Each of a quadcopter's four arms shows a position light on both flanks. One part should serve all four arms and cover both of an arm's openings.

The arm is a channel, open below, with 1.1 mm walls. At the lights it is 13.2 mm wide outside on the front arms and 13.0 on the rear ones, and it narrows toward the motor by 0.3 mm over a notch's length. Each wall has a notch from its lower edge: 11 wide at the edge, 7 wide at the top, 3.2 high. Measure heights from that edge. A cover 1.05 thick closes the channel flush with the edge, between the walls, with 0.15 mm of play at each. A circuit board lies above it with its underside at 2.45. Two small lamps hang from the board on the notches' centreline and shine sideways; they need 3 mm clear along the arm.

The part goes in from below before the cover, and must not rattle out or need adhesive. It should look dark when the light is off. 240,000 a year.

Two loose panes per arm would be fiddly and would need cement, so I join them. Each pane is 0.9 mm thick and fills its notch with 0.1 mm of gap. Two bridges run across the arm between them, over the cover.

The space between cover and board is 1.4 mm. The bridges are 1.2 mm thick and lie from 1.1 to 2.3 mm above the arm's edge, so cover and board trap the part with little play. They stand 3 mm apart, and the lamps hang between them with a free path to each pane.

The panes' outer faces are 12.9 mm apart. That is nearly flush on the rear arms and sunk by 0.1 to 0.25 mm on the front ones, so one size serves both.

The panes' inner faces are 11.1 mm apart where they are closest. On the front arms the cover is 10.7 wide at the lamps but 10.9 at the notches' end away from the motor. Panes of 1 mm would stand 10.9 apart and leave it no play there; at 0.9 mm they give it 0.1 a side.

The part is symmetrical and can't be put in the wrong way round. It is injection moulded in smoked polycarbonate, which passes the light but looks dark when it is off. The mould opens up and down, and upright faces without draft would scuff. So they lean by 0.5 degrees, which takes at most 0.03 mm off each face over its 3.1 mm and leaves the panes 0.86 thick at the top. Between the panes the mould's halves meet at the bridges' underside, and the panes' inner faces lean away from there both ways.

The part in build123d (millimetres):

```python
"""Arm lens. Two panes in the arm's flanks, on two bridges that lie over the cover; a side lamp under the board shines straight at each pane."""

import math
from build123d import *

DRAFT = 1.0
FAR = 130  # reach of cutting bodies
COVER = 1.05
ARM_LENS = (11, 7, 3.2)  # foot, top, height
LENS_BRIDGES = (1.5, 2.9)  # from the lamps, which hang between them
LENS_DRAFT = 0.5  # of the upright faces


def both(points):
    """Points with their twins across x = 0; a half outline becomes a whole one."""
    return [*points, *((-p[0], *p[1:]) for p in reversed(points))]


def inset(points, by):
    """An outline moved inward, with sharp corners."""
    turn = math.copysign(1, sum(a[0] * b[1] - a[1] * b[0] for a, b in zip(points, [*points[1:], points[0]])))
    out = []
    for a, b, c in zip([points[-1], *points], points, [*points[1:], points[0]]):
        u, v = (Vector(b) - Vector(a)).normalized(), (Vector(c) - Vector(b)).normalized()
        shift = Vector(-u.Y - v.Y, u.X + v.X) * (turn * by / (1 + u.dot(v)))
        out.append((b[0] + shift.X, b[1] + shift.Y))
    return out


def oblong(x0, x1, y0, y1):
    return [(x0, y0), (x1, y0), (x1, y1), (x0, y1)]


def prism(points, z0, z1, draft=DRAFT, on=Plane.XY, at=None):
    """A drafted prism that narrows from z0 toward z1. The outline holds at z0, or at the height given."""
    slope = math.tan(math.radians(draft)) * math.copysign(1, z1 - z0)
    rings = [[(*p, z) for p in inset(points, slope * (z - (z0 if at is None else at)))] for z in (z0, z1)]
    return Solid.make_loft([Wire.make_polygon([on.from_local_coords(p) for p in ring]) for ring in rings], ruled=True)


def slab(x0, x1, y0, y1, z0, z1, draft=0):
    return prism(oblong(x0, x1, y0, y1), z0, z1, draft)


def twin(shape):
    return shape.mirror(Plane.YZ)


def pair(shape):
    return [shape, twin(shape)]


ALONG_Y = Plane((0, 0, 0), x_dir=(1, 0, 0), z_dir=(0, -1, 0))  # outlines in (x, z), heights toward -y


def lens_notch(gap, half):
    foot, top, high = ARM_LENS
    flank = (foot - top) / 2 / high
    return prism(inset(both([(foot / 2 + flank, -1), (top / 2, high)]), gap), -half, half, 0, ALONG_Y)


inner, outer, (near, far) = 5.55, 6.45, LENS_BRIDGES
parting = COVER + 0.05  # the bridges' underside, where the halves of the mould meet between the panes
with BuildPart() as part:
    add(lens_notch(0.1, outer + 1) & slab(-FAR, FAR, -outer, outer, 0, FAR, LENS_DRAFT))
    # The room between the panes widens both ways from the parting
    add([prism(oblong(-9, 9, -inner, inner), z, parting, LENS_DRAFT, at=parting) for z in (-1, 5)], mode=Mode.SUBTRACT)
    add(pair(slab(near, far, -inner - 0.3, inner + 0.3, parting, parting + 1.2, LENS_DRAFT)))

result = part.part
```
